After sealing, a tray leaves the machine in a rubber carrier that slides down a lane falling 25° to the rear. This part guides the carrier from the rollers to the outlet. Distances are along the lane from the point between the rollers, heights square to the lane's surface.
- The carrier is 180 mm wide and 13.5 thick, and weighs under 1 kg with its tray.
- The lower roller's supports reach to 36 mm.
- Side plates 210 mm apart end at about 90 mm. Each takes M4 screws at 47 and 78 mm, 9 mm up.
- The case's rear wall is plumb, its inside face 168.8 mm behind the rollers, measured level. The case is lowered straight down past this part.
- Spilt sample must drain before the outlet, into a tray below that ends 164 mm behind the rollers, measured level.
- Staff wipe it in place with detergent or alcohol.
- Output: 400 machines a year.

A channel of 1 mm stainless 304, laser-cut and bent, guides the carrier and can be wiped. It is 186 mm wide inside, which gives the carrier 3 mm on each side, and its walls are 18 mm high.

It runs from 38 to 182 mm, but the side plates stop at 90, so the last 104 mm overhang the rear screws. The walls stiffen that length. Holes of 7.1 mm in them take flush threaded standoffs, which bridge the gap to the plates.

Two rows of slots, 39 x 6 mm, lie across the flow at 134 and 146 mm, above the drip tray. The first row has four slots and the second three, set behind the gaps of the first. Whether they catch a fast spill is to be tested. The two outer slots of the first row run on through the bends and 5 mm up the walls. At 39 mm long they would end 6 mm short of each wall, just where sample runs off the carrier's sides, and even a slow spill there would leave the floor 165 mm behind the rollers, past the drip tray. The 13 mm of wall left above each of these slots still carries the overhang: the carrier's 10 N at the very end stresses it by under 10 MPa, and the steel yields at about 200.

The walls end plumb, 3 mm short of the case. Cut square, their top corners would reach past the wall's inside face and catch the case on its way down.

CAD program (OpenSCAD, mm):

```openscad
// Exit guide.

$fn = 96;

SHEET = 1.5;
SLOPE = 25;
STANDOFF_D = 7.1;
SHELF_W = 189;
GUIDE_W = SHELF_W - 2 * SHEET;
GUIDE_T = 1;
GUIDE_H = 18;
GUIDE_SCREW_N = 9;
EXIT_GUIDE = [38, 182];
EXIT_SCREWS = [47, 78];
DRAIN_ROWS = [[134, 4], [146, 3]];  // y, number of slots
DRAIN_UP = 5;  // height of the first row's outer slots in the walls
CORNER_R = 3;
eps = 0.01;

// Area within one face of the folded sheet, with bends of radius r.
module within(r, top) {
    x = GUIDE_W / 2 - GUIDE_T;
    hull() {
        for (side = [-1, 1])
            translate([side * x, GUIDE_T]) circle(r);
        translate([-x - r, GUIDE_T]) square([2 * (x + r), top - GUIDE_T]);
    }
}

// Section of the sheet, folded up at both sides.
module folded() {
    difference() {
        within(2 * GUIDE_T, GUIDE_H + eps);
        within(GUIDE_T, GUIDE_H + 2 * eps);
    }
}

// Side view: the sides end plumb, so that the case passes.
module side_view(ends) {
    top_end = ends[1] - (GUIDE_H - 2 * GUIDE_T) * tan(SLOPE);
    hull() {
        translate([ends[0], -2 * GUIDE_T])
            square([ends[1] - ends[0], 4 * GUIDE_T]);
        for (y = [ends[0] + CORNER_R, top_end - CORNER_R * tan((90 - SLOPE) / 2)])
            translate([y, GUIDE_H - CORNER_R]) circle(CORNER_R);
    }
}

// A channel that keeps the carrier in line, on four flush standoffs.
module guide(ends, screws) {
    width = GUIDE_W + 2 * GUIDE_T;
    difference() {
        intersection() {
            translate([0, ends[1] + eps, 0])
                rotate([90, 0, 0])
                    linear_extrude(ends[1] - ends[0] + 2 * eps) folded();
            rotate([90, 0, 90])
                linear_extrude(width + 2, center = true) side_view(ends);
        }
        for (s = screws)
            translate([0, s, GUIDE_SCREW_N])
                rotate([0, 90, 0])
                    cylinder(d = STANDOFF_D, h = width + 2, center = true);
    }
}

module slot(length, width) {
    hull()
        for (side = [-1, 1])
            translate([side * (length - width) / 2, 0]) circle(d = width);
}

difference() {
    guide(EXIT_GUIDE, EXIT_SCREWS);
    // spills fall through into the drip tray
    translate([0, 0, -GUIDE_T - eps])
        linear_extrude(GUIDE_T + 2 * eps)
            for (row = DRAIN_ROWS, i = [0 : row[1] - 1])
                translate([45 * (i - (row[1] - 1) / 2), row[0]]) slot(39, 6);
    // the first row's outer slots run on through the bends and up the walls
    for (side = [-1, 1])
        translate([side * GUIDE_W / 2, DRAIN_ROWS[0][0], DRAIN_UP - 6])
            rotate([0, 90, 0])
                linear_extrude(30, center = true) slot(12, 6);
}
```
